The right flank of a drone's nose is open between two plates, and grit and branches get at the camera cage's screws. Close it with a cover that needs no screws of its own. In mm, x is to the right of the centre line, y rearward from the aircraft's midpoint and z above the ground. The lower plate's top is at z 16 and the upper plate's underside at z 36; the upper plate must seat on its standoffs. Two of these, 5 across, stand at (18, -103) and (10, -67.5). The cage's outer face is at x 14.5. Its foot reaches x 21 from y -106.3 to -85.8, between z 10 and 13, and should be covered too. A screw head, 4.6 across and 1.2 high, sits on the cage at y -97.8, z 30, and a nut 6 across at (16.5, -89) on the lower plate, with its screw's end standing up to z 18. One per aircraft, 1,000 a year.

The two standoffs can carry the cover, so I give it two 5.5 mm bores and slide it down over them before the upper plate goes on. Between the plates it is 19.75 mm high, a quarter short of the gap, so the plate lands on the standoffs. Two small pips stop it rattling by giving way under the plate. At 0.25 mm high they would only just touch it, and a cover printed 0.2 mm short would rattle; so they are 0.5 mm high, and the plate squeezes them by half. That takes about 90 N each (1.8 mm² at 50 N/mm²), little beside the 1000 N or so of each plate screw, so the plate still lands on the standoffs.

Beside the cage the body runs from x 14.75 to 23. Behind it narrows to a wing about 3 mm thick that ends round the second standoff. A skirt hangs down outside the cage's foot, 0.25 mm clear of it and 1.75 thick, with a raised facet 1 mm proud as a rubbing face. Its lower edge is at z 5.5 in the middle and rises to z 9.5 at both ends, half a millimetre below the foot, so that a short print covers it too. Ending at z 11.5 in front and z 12 behind, it would leave up to 1.5 and 1.2 mm of the foot's edge bare. Pockets inside make room for the screw head and the nut, and the front bore opens toward the cage, where there is no space for a wall.

Pockets, skirt and bores in one piece suit powder printing. PA12 takes the knocks, and I build it upright so that the bores come out round.

The part in build123d (millimetres):

```python
"""Right cheek. Here x runs to the left of the centre line: the part is drawn at positive x, then mirrored to its place at negative x."""

from build123d import *

PLATE_T = 3
ARM_T = 6
BAY_H = 20
Z_BOTTOM = 4  # height of the frame on its four guards
Z_ARM = Z_BOTTOM + PLATE_T
Z_DECK = Z_ARM + ARM_T
Z_BAY = Z_DECK + PLATE_T
Z_LID = Z_BAY + BAY_H
NOSE_POST = (18, -103)
FRONT_POST = (10, -67.5)
POST_D = 5
PRINT_PLAY = 0.25  # a side, between a printed piece and what it fits round
PRESS_NUT_FLANGE = (6, 0.8)
CAGE_SCREW = (16.5, -89)
CAGE_X = 11.5
CAGE_T = 3
CAGE_OUT = CAGE_X + CAGE_T
FOOT_X = 21
FOOT_Y = (-106.3, -85.8)
CROSSBARS = [(-140, 8), (-97.8, 30)]
CHEEK_IN, CHEEK_X, CHEEK_Y, WING_X, WING_END = CAGE_OUT + PRINT_PLAY, 23, (-108.2, -85), 15.5, -62
CHEEK_FLANK = [(CHEEK_IN, CHEEK_Y[0]), (CHEEK_X, CHEEK_Y[0], 3.5), (CHEEK_X, CHEEK_Y[1], 1)]
CHEEK_WING = [(WING_X, -79), (WING_X, WING_END, 2), (12.8, WING_END, 0.5), (11, WING_END - 2), (12, -72), (13, -80), (CHEEK_IN, CHEEK_Y[1])]
SKID_FACET, WING_FACET = [(-102, 14), (-96, 5.5), (-91.5, 5.5), (-86, 11), (-86, 19.5), (-89, 22.5), (-94.5, 22.5)], [(-76, 32), (-65, 32), (-65, 24), (-69, 22)]
CHEEK_PIPS = [(20, -96), (14, -74)]  # give way under the top plate, so that it seats on its standoffs
CHEEK_REBATE = [(-106, Z_LID + 2), (-98.5, Z_LID - 4), (CHEEK_Y[1] + 3, Z_LID - 4), (CHEEK_Y[1] + 3, Z_LID + 2)]
CHEEK_SKIRT = [(CHEEK_Y[0], 9.5), (-105, 9.5), *SKID_FACET[1:3], (CHEEK_Y[1], 9.5), (CHEEK_Y[1], Z_BAY), (CHEEK_Y[0], Z_BAY)]  # the foot's underside is at z 10
UP = (Align.CENTER, Align.CENTER, Align.MIN)


def profile(points, radius=0):
    """A face through (x, y) or (x, y, corner radius)."""
    with BuildSketch() as sketch:
        Polygon(*[p[:2] for p in points], align=None)
        for p in points:
            r = p[2] if len(p) > 2 else radius
            if r:
                fillet(sketch.vertices().sort_by_distance((p[0], p[1], 0))[0], r)
    return sketch.sketch


side = -1

with BuildPart() as cheek:
    with BuildSketch(Plane.XY.offset(Z_BAY)):
        add(profile([*CHEEK_FLANK, *CHEEK_WING]))
        with Locations(FRONT_POST):
            Circle(POST_D / 2 + 1.5)
    extrude(amount=BAY_H - PRINT_PLAY)
    with Locations(*[(x, y, Z_LID - PRINT_PLAY) for x, y in CHEEK_PIPS]):
        Cone(0.9, 0.6, 2 * PRINT_PLAY, align=UP)  # the plate squeezes it by half
    with BuildSketch(Plane.XY.offset(Z_BAY)):  # the skirt, outside the cage's foot
        add(profile([*CHEEK_FLANK, (FOOT_X + PRINT_PLAY, CHEEK_Y[1]), (FOOT_X + PRINT_PLAY, FOOT_Y[0] - PRINT_PLAY), (CHEEK_IN, FOOT_Y[0] - PRINT_PLAY)]))
    wall = extrude(amount=-Z_BAY, mode=Mode.PRIVATE)
    with BuildSketch(Plane.YZ):
        Polygon(*CHEEK_SKIRT, align=None)
    add(wall & extrude(amount=CHEEK_X, mode=Mode.PRIVATE))
    with BuildSketch(Plane.YZ.offset(CHEEK_X)):  # raised facet of the skid
        Polygon(*SKID_FACET, align=None)
    extrude(amount=1, taper=45)
    with BuildSketch(Plane.YZ.offset(CHEEK_X)):  # rebate under the top plate
        Polygon(*CHEEK_REBATE, align=None)
    extrude(amount=-0.8, taper=45, mode=Mode.SUBTRACT)
    with BuildSketch(Plane.YZ.offset(WING_X)):  # facet in the wing
        Polygon(*WING_FACET, align=None)
    extrude(amount=-0.6, taper=45, mode=Mode.SUBTRACT)
    with Locations((*NOSE_POST, Z_BAY), (*FRONT_POST, Z_BAY)):
        Cylinder(POST_D / 2 + PRINT_PLAY, BAY_H, align=UP, mode=Mode.SUBTRACT)
    with Locations((CHEEK_IN, NOSE_POST[1], Z_BAY)):  # the nose post's bore opens toward the cage
        Box(POST_D, 3.5, BAY_H, align=UP, mode=Mode.SUBTRACT)
    with Locations((CHEEK_IN, CROSSBARS[1][0] - 1.2, Z_BAY)):  # room for the crossbar's screw, the press nut and its screw
        Box(2.8, 7.6, CROSSBARS[1][1] + 2.8 - Z_BAY, align=UP, mode=Mode.SUBTRACT)
    with BuildSketch(Plane.XY.offset(Z_BAY)):
        SlotCenterPoint((CAGE_X, CAGE_SCREW[1]), CAGE_SCREW, PRESS_NUT_FLANGE[0] + 2 * PRINT_PLAY)
    extrude(amount=2.6, mode=Mode.SUBTRACT)
    if side < 0:
        mirror(about=Plane.YZ, mode=Mode.REPLACE)

result = cheek.part
```
